6,000 a year: the upper side wall of an outdoor drone dock's cabinet, one part for left and right. Datum: middle of the wall's length, at the seam with the wall below; y runs to the right, seen from outside; mm.

Its outer face lies in line with that lower wall. End panels, with inner faces 574 apart, are screwed on from outside with M4, 59 up and 15 in from the wall's outer face. Inside, a deck's skirt takes M4 screws at y ±48, ±135 and ±160, 99 up; the deck's top is 127 up, and the wall must rise past it. A landing pad's underside is 165 up. A 0.95 kg charger hangs inside on M4 at (±48,44) and (0,72). A sealing strip behind the seam takes M3 at y 228, −152, −198 and −244, 18 up. A joint plate outside takes M4 at (±42,11).

The deck loads each wall with about 100 N. Rain, sun.

Rain and sun outside and modest loads inside suit 3 mm aluminium 5052, laser-cut, bent and powder-coated.

The wall starts 0.8 mm above the seam, so that coated edges don't push the walls apart; the strip behind closes the gap. I have it bedded in joint sealant on both walls, over its whole length: between y −152 and 228, over 380 mm, no screw would press a rubber gasket, and rain could get past. The M3 screws hold the strip while the sealant sets. To part the walls later, one has to cut the sealant. The wall ends 140 mm up, 13 mm above the deck and 25 mm below the pad. I leave top and bottom edges flat: the deck's skirt, screwed on along the wall, stiffens it.

Only the ends are bent. Their 26 mm flanges turn inward, and each has a 5.5 mm hole for a press nut, since the end panels are screwed on from outside. The joint plate's two holes are the same. Deck, charger and strip have their own threads, so they get plain clearance holes, 4.5 mm for M4 and 3.4 mm for M3.

Turned half round, the same panel serves the other side.

Its screws alone give the wall no sure earth: its coat lies between it and the deck and end panels, and a loose lead of the cabinet's 230 V supply could make it live. So it has a 4 mm hole at y 150, 56 up, for a pressed-in M4 stud, which takes a nut with a toothed washer and a lead to the earth stud in the cabinet's floor. The two walls bring the lugs on that M6 stud from 11 to 13, about 13 mm; with 3 mm of floor and 6 mm of nut and washer that makes 22 mm, so I ask the floor's designer to make it 25 mm long instead of 16.

The part in build123d (millimetres):

```python
"""Upper side, as it stands on the right. z = 0 is the ground, 256 below the seam; x = 0 is the cabinet's middle, 282 inside the wall's outer face."""

import math
from build123d import *

FRONT, SIDE = Plane.XZ, Plane.YZ  # (x, z) with heights toward -y; (y, z) with heights toward +x
SHEET = 3
CLEAR = {2: 2.4, 3: 3.4, 4: 4.5, 5: 5.5, 6: 6.6, 10: 11}  # clearance holes
PRESS_NUTS = {3: (4.5, 7, 3), 4: (5.5, 8, 3.2), 5: (6.5, 9, 4), 6: (8, 11, 5)}
NUT_HOLE = {d: sizes[0] for d, sizes in PRESS_NUTS.items()}
BASE_X = 285
BASE_Y = 290
SIDE_X = BASE_X - SHEET
SEAM_Z = 256
SIDE_TOP = 396
DECK_SCREW_Z = 355
EDGE_SCREWS = [(s * 267, z) for s in (1, -1) for z in (124, 215, 315)]
DECK_SCREWS = [(s * y, DECK_SCREW_Z) for s in (1, -1) for y in (48, 135, 160)]
SEAM_SCREWS = [(s * 42, z) for s in (1, -1) for z in (208, 267)]
CHARGER_SCREWS = [(48, 300), (-48, 300), (0, 328)]
SPLICE_SCREWS = [(y, 274) for y in (228, -152, -198, -244)] + [(s * y, 247) for s in (1, -1) for y in (250, 266)]  # hold the strip in its bed of sealant
UPPER_STUD = (150, 312)  # earth, a pressed-in M4 stud


def outline(points, plane=Plane.XY):
    """A face through corners (x, y) or (x, y, radius)."""
    spots, arcs = [Vector(p[0], p[1]) for p in points], []
    for k, (at, p) in enumerate(zip(spots, points)):
        r = p[2] if len(p) > 2 else 0
        u, v = (spots[k - 1] - at).normalized(), (spots[(k + 1) % len(spots)] - at).normalized()
        half = math.acos(max(-1, min(1, u.dot(v)))) / 2
        arcs.append((at + u * (r / math.tan(half)), at + (u + v).normalized() * (r / math.sin(half) - r), at + v * (r / math.tan(half))) if r else (at,))
    edges = []
    for arc, following in zip(arcs, arcs[1:] + arcs[:1]):
        edges += [Edge.make_three_point_arc(*arc)] if len(arc) == 3 else []
        edges += [Edge.make_line(arc[-1], following[0])] if (arc[-1] - following[0]).length > 1e-6 else []
    face = Face(Wire(edges))
    return plane * (face if face.normal_at().Z > 0 else -face)


def strip(points, t=SHEET):
    """The section of a bent sheet: its one face runs through the points, and its metal lies to their left."""
    spots, near, far = [Vector(*p) for p in points], [], []
    for k, at in enumerate(spots):
        u = (at - spots[k - 1] if k else spots[1] - at).normalized()
        v = (spots[k + 1] - at).normalized() if k + 1 < len(spots) else u
        to, turn = at + Vector(-u.Y - v.Y, u.X + v.X) * (t / (1 + u.dot(v))), u.cross(v).Z
        outer, inner = (0, 0) if abs(turn) < 1e-9 else (2 * t, t) if turn > 0 else (t, 2 * t)
        near.append((at.X, at.Y, outer))
        far.append((to.X, to.Y, inner))
    return near + far[::-1]


def seat(at, up, x=None):
    """The place of a piece whose z points along up."""
    return Location(Plane(at, x_dir=x, z_dir=up))


def seats(spots, z, plane=Plane.XY, way=1):
    """The places of screws whose heads bear on that plane at height z."""
    return [seat(plane.from_local_coords((x, y, z)), plane.z_dir * way) for x, y in spots]


INNER_Y = BASE_Y - SHEET


def side_flanges(x, reach):
    """The section of a side panel whose flanges reach in (-) or out (+) from its inner face at x."""
    if reach > 0:
        return strip([(x + reach, INNER_Y), (x, INNER_Y), (x, -INNER_Y), (x + reach, -INNER_Y)])
    return strip([(x + reach, -INNER_Y), (x + SHEET, -INNER_Y), (x + SHEET, INNER_Y), (x + reach, INNER_Y)])


with BuildPart() as side:
    extrude(outline(side_flanges(SIDE_X - SHEET, -23), Plane.XY.offset(SIDE_TOP)), SEAM_Z + 0.8 - SIDE_TOP)
    for spots, d in ((DECK_SCREWS + CHARGER_SCREWS, CLEAR[4]), (SPLICE_SCREWS[:4], CLEAR[3]), ([UPPER_STUD], 4)):
        with Locations(*seats(spots, SIDE_X, SIDE)):
            Hole(d / 2, SHEET)
    with Locations(*seats(SEAM_SCREWS[1::2], SIDE_X, SIDE), *[place for s in (1, -1) for place in seats(EDGE_SCREWS[2:3], s * INNER_Y, FRONT)]):
        Hole(NUT_HOLE[4] / 2, SHEET)

result = side.part
```
